This is the outer body of one fork of a 1,500 kg pallet stacker. It covers two inner bars and carries the pallet.

Measured from the carriage's face, and down from the top:
- The fork is 1,150 mm long and 180 wide. It may be 60 mm deep at the carriage and 38 at the tip.
- Two bars, 20 mm thick, run inside it with their outer faces 169 mm apart. They start 5 mm below the top and are already welded to the carriage when this part is fitted. Their upper edges are bevelled by 6 mm at 45°, and this part is welded to them too.
- A separate strip closes the tip, which should be about 110 mm wide.
- Lowered, the fork sits over a support leg 110 mm wide, whose top is 14 mm down. The leg's roller, 85 mm in diameter and 85 wide, has its axis 660 mm out and its top 5 mm down.
- Load: 7.4 kN, 600 mm out, for 600,000 lifts.

400 a year.

The leg has to fit inside, so the fork is a channel open below. I laser-cut and bend it from 5 mm S355, with an inside radius of 8. The flanges taper from 60 mm deep to about 40 where the nose begins. There the deck runs on alone and narrows to 110 mm at the tip.

At the carriage the load makes 7.4 x 0.6 = 4.4 kN m. Channel and bars together, less what bends and bevels take away, have a second moment of about 1.25 million mm⁴, which gives 91 MPa of tension in the deck and 121 of compression below. The deck is the tension side, so its root edge is bevelled at 45° down to a 1 mm land and can be welded right through from above.

The roller's top would touch the deck's underside. A window of 60 x 100 mm over its axis clears it, with 7.5 mm on each side. Cut edges that stay free are broken by 0.4 mm.

The model, in FreeCAD:

```python
"""Fork. Its top is z = 0; the carriage's face is at x = -85, and the fork runs from there toward -x."""

import math

import FreeCAD as App
import Part
from FreeCAD import Vector

EDGE_BREAK = 0.4  # on the cut edges that a hand meets
LOAD_X = -745
FORK_L = 1150
FORK_W = 180
FORK_H = 60
FORK_TIP_H = 38
FORK_T = 5
FORK_BEND_R = 8
FORK_FACE = -85
FORK_TIP = FORK_FACE - FORK_L
FORK_NOSE_L, FORK_NOSE_Y, FORK_NECK_Y, FORK_NOSE_R = 90, 55, FORK_W / 2 - FORK_T - FORK_BEND_R, 8
DECK_LAND = 1
FORK_WINDOW = (60, 100, 8)  # in the deck, over the load roller: length, width, corner


def outline(*corners):
    """A face through corners (u, v), or (u, v, radius) where it is rounded."""
    points = [Vector(corner[0], corner[1], 0) for corner in corners]
    pieces = []  # the points of each corner: one, or the three of its arc
    for i, corner in enumerate(corners):
        point = points[i]
        if len(corner) == 2:
            pieces.append([point])
            continue
        radius = corner[2]
        before = (points[i - 1] - point).normalize()
        after = (points[(i + 1) % len(points)] - point).normalize()
        half_angle = before.getAngle(after) / 2
        reach = radius / math.tan(half_angle)
        middle = (before + after).normalize() * (radius / math.sin(half_angle) - radius)
        pieces.append([point + before * reach, point + middle, point + after * reach])
    edges = []
    for piece, following in zip(pieces, pieces[1:] + pieces[:1]):
        if len(piece) == 3:
            edges.append(Part.Arc(*piece).toShape())
        edges.append(Part.LineSegment(piece[-1], following[0]).toShape())
    return Part.Face(Part.Wire(edges))


def across(*corners):
    """A prism right across the fork, through corners (x, z)."""
    face = outline(*corners)
    face.Placement = App.Placement(Vector(0, FORK_W, 0), App.Rotation(Vector(1, 0, 0), 90))
    return face.extrude(Vector(0, -2 * FORK_W, 0))


def cut_edges(sheet, inset):
    """The cut edges of the sheet's side that lies inset from the outside, followed round its bends."""
    bend_l = FORK_L - FORK_NOSE_L

    def on_side(vertex):
        return abs(vertex.Z + inset) < 1e-4 or abs(abs(vertex.Y) - (FORK_W / 2 - inset)) < 1e-4

    # the lines where a bend runs into a flat are as long as the channel; the sloping cut edges are longer
    return [e for e in sheet.Edges if all(on_side(v) for v in e.Vertexes) and abs(e.Length - bend_l) > 0.01]


def fork_depth(x):
    """The fork tapers evenly from its face to its tip."""
    return FORK_H - (FORK_H - FORK_TIP_H) * (FORK_FACE - x) / FORK_L


def fork_side(top):
    end = FORK_TIP + FORK_NOSE_L
    return across((FORK_FACE, top), (end, top), (end, -fork_depth(end)), (FORK_FACE, -FORK_H))


def fork_channel():
    half, end = FORK_W / 2, FORK_TIP + FORK_NOSE_L
    inner = half - FORK_T
    section = outline(
        (half, -FORK_H),
        (half, 0, FORK_BEND_R + FORK_T),
        (-half, 0, FORK_BEND_R + FORK_T),
        (-half, -FORK_H),
        (-inner, -FORK_H),
        (-inner, -FORK_T, FORK_BEND_R),
        (inner, -FORK_T, FORK_BEND_R),
        (inner, -FORK_H),
    )
    # u along y, v along z
    section.Placement = App.Placement(Vector(end, 0, 0), App.Rotation(Vector(1, 1, 1), 120))
    channel = section.extrude(Vector(FORK_FACE - end, 0, 0)).common(fork_side(1))

    nose = outline(
        (end, FORK_NECK_Y),
        (FORK_TIP, FORK_NOSE_Y, FORK_NOSE_R + FORK_T),
        (FORK_TIP, -FORK_NOSE_Y, FORK_NOSE_R + FORK_T),
        (end, -FORK_NECK_Y),
    ).extrude(Vector(0, 0, -FORK_T))

    length, width, corner = FORK_WINDOW
    window = outline(
        (LOAD_X - length / 2, -width / 2, corner),
        (LOAD_X + length / 2, -width / 2, corner),
        (LOAD_X + length / 2, width / 2, corner),
        (LOAD_X - length / 2, width / 2, corner),
    ).extrude(Vector(0, 0, -FORK_T))
    return channel.fuse(nose).removeSplitter().cut(window)


bevel = FORK_T - DECK_LAND
fork = fork_channel()
under = [
    e for e in cut_edges(fork, FORK_T)
    if FORK_TIP + FORK_NOSE_L + 1 < e.CenterOfMass.x < FORK_FACE - 1
]  # nose and root are welded
fork = fork.makeChamfer(EDGE_BREAK, cut_edges(fork, 0) + under)
fork = fork.cut(across((FORK_FACE, 0), (FORK_FACE - bevel, 0), (FORK_FACE, -bevel)))

result = fork.removeSplitter()
Part.show(result)
```
